Closes the crank side of a grain mill and carries one end of its gap-adjusting rod. 20,000 a year, chromed to match the body.

Depths run outward from the side plate's inner face, heights from the table.
- The plate's outline, in half widths: 27 mm at 11 to 23 high, 47.5 at 96.5, 41 at 141, with a ridge at 148; corners of 5 mm. Its rim is 1.5 mm thick and ends 4 mm out.
- Two standoffs, 34 mm either side of centre, 114 high: shoulders 12 mm out, 5.94 mm dowels, M4 screws.
- Rod bush: 12.05 mm spigot, 13.4 mm forward of centre, 113.2 high. It brings up to 1,100 N sideways: 250 N from the grain, and about 850 N from the gear teeth when a hand puts 100 N on the jammed 127 mm crank.
- Roller shaft, 14 mm across, on the centre line at 91.8 high, ending 11.4 mm out. A crank 9.5 mm across its corners enters it.
- Clamp arm of up to 12 mm, on the centre line, 28 high.
- At the bottom, nuts on a foot 43 mm wide reach 14 high and 9.7 mm out.

Greased gears run behind it.

A shallow shell with one nearly flat face suits a single draw, so the cover is 1.2 mm DC01, drawn, trimmed, pierced and chromed. Its edge keeps 1.65 mm inside the plate's outline. That leaves 0.15 mm to the rim, which it enters by 1.2 mm, and the joint hides the trimmed edge.

The shaft's end sets the depth. The inner face lies 12 mm out there, on the standoffs' shoulders, and clears the shaft by 0.6 mm. Below the shaft less depth will do, so the face steps back 1.5 mm between 80 and 70 mm of height.

The rod's force must not move the cover. Two 6 mm holes fit the dowels closely, and they are reamed in one jig with the 12 mm bush seat. The dowels are 1.1 mm long, so 550 N on each presses the hole's edge at 83 MPa, which DC01 bears. The crank's hole is 13 mm: it passes the square's corners but is smaller than the shaft, so the gears stay covered. Another 13 mm hole takes the clamp. A notch 43 mm wide and 10 mm out clears the nuts.

The model, in CadQuery:

```python
"""Left cover."""

from math import sqrt
import cadquery as cq

BASE_T = 1.5
FOOT_H = 9.5
BASE_TOP = FOOT_H + BASE_T
ANKLE, WAIST, SHOULDER, PEAK_Z = (27, 23), (47.5, 96.5), (41, 141), 148
SIDE_CORNER = 5
FLANGE_W = 43
NOTCH_L = 10
POST_L = 12
DOWEL_D = 6
COVER_T, COVER_EDGE, COVER_INSET, COVER_LIP = 1.2, 2.5, 1.65, 2.8
COVER_H = POST_L + COVER_T
STEP, STEP_LOW, STEP_HIGH = 1.5, 70, 80  # the cover swells over the gears
CLAMP_D, CLAMP_Z = 13, 28  # takes the arm of a pasta machine's table clamp, 8 to 12 across
CRANK_HOLE = 13
ROLLER_D = 25
FIXED, KNOB, THROW, FLOUR_GAP = (12.6, 114), (-13.4, 113.5), 0.7, 0.15
LOWER = (0, KNOB[1] - sqrt((ROLLER_D + FLOUR_GAP) ** 2 - (KNOB[0] + THROW) ** 2))
LEFT_POSTS = [(s * 34, FIXED[1]) for s in (-1, 1)]
CAL_D = 12
CAL_OFF = 0.3


def flipped(points):
    return [(-y, z) for y, z in points]


CAL = (KNOB[0], KNOB[1] - CAL_OFF)


def side_outline():
    half = [(ANKLE[0], BASE_TOP), ANKLE, WAIST, SHOULDER]
    points = [*half, (0, PEAK_Z), *flipped(half[::-1])]
    outline = cq.Wire.makePolygon([cq.Vector(*p) for p in points], close=True)
    return outline.fillet2D(SIDE_CORNER, outline.Vertices())


def cover_form(inset=0):
    high, low = COVER_H - inset, COVER_H - STEP - inset
    form = (
        cq.Workplane("XY")
        .newObject([side_outline()])
        .toPending()
        .offset2D(-(COVER_INSET + inset))
        .extrude(high - COVER_LIP)
        .translate((0, 0, COVER_LIP))
    )
    step = (
        cq.Workplane("YZ")
        .polyline([(0, low), (STEP_LOW, low), (STEP_HIGH, high), (PEAK_Z, high), (PEAK_Z, 2 * high), (0, 2 * high)])
        .close()
        .extrude(WAIST[0], both=True)
        .edges("|X")
        .filter(lambda e: STEP_LOW - 1 < e.Center().y < STEP_HIGH + 1)
        .fillet(20)
    )
    # the rim is tangent all round, so one edge carries the fillet along it
    return form.cut(step).faces("<Y").edges(">Z").fillet(COVER_EDGE - inset)


def cover_holes():
    holes = [(CAL, CAL_D), *[(at, DOWEL_D) for at in LEFT_POSTS]]
    return [((-y, z), d) for (y, z), d in holes + [(LOWER, CRANK_HOLE), ((0, CLAMP_Z), CLAMP_D)]]


cover = cover_form().cut(cover_form(COVER_T))

# clears the nuts of the base screws
notch = cq.Workplane("XY", origin=(0, BASE_TOP, 0)).box(
    FLANGE_W, 2 * (COVER_INSET + COVER_EDGE), NOTCH_L, centered=(True, True, False)
)
cover = cover.cut(notch)

for at, d in cover_holes():
    cover = cover.cut(cq.Workplane("XY").moveTo(*at).circle(d / 2).extrude(2 * COVER_H))

result = cover
```
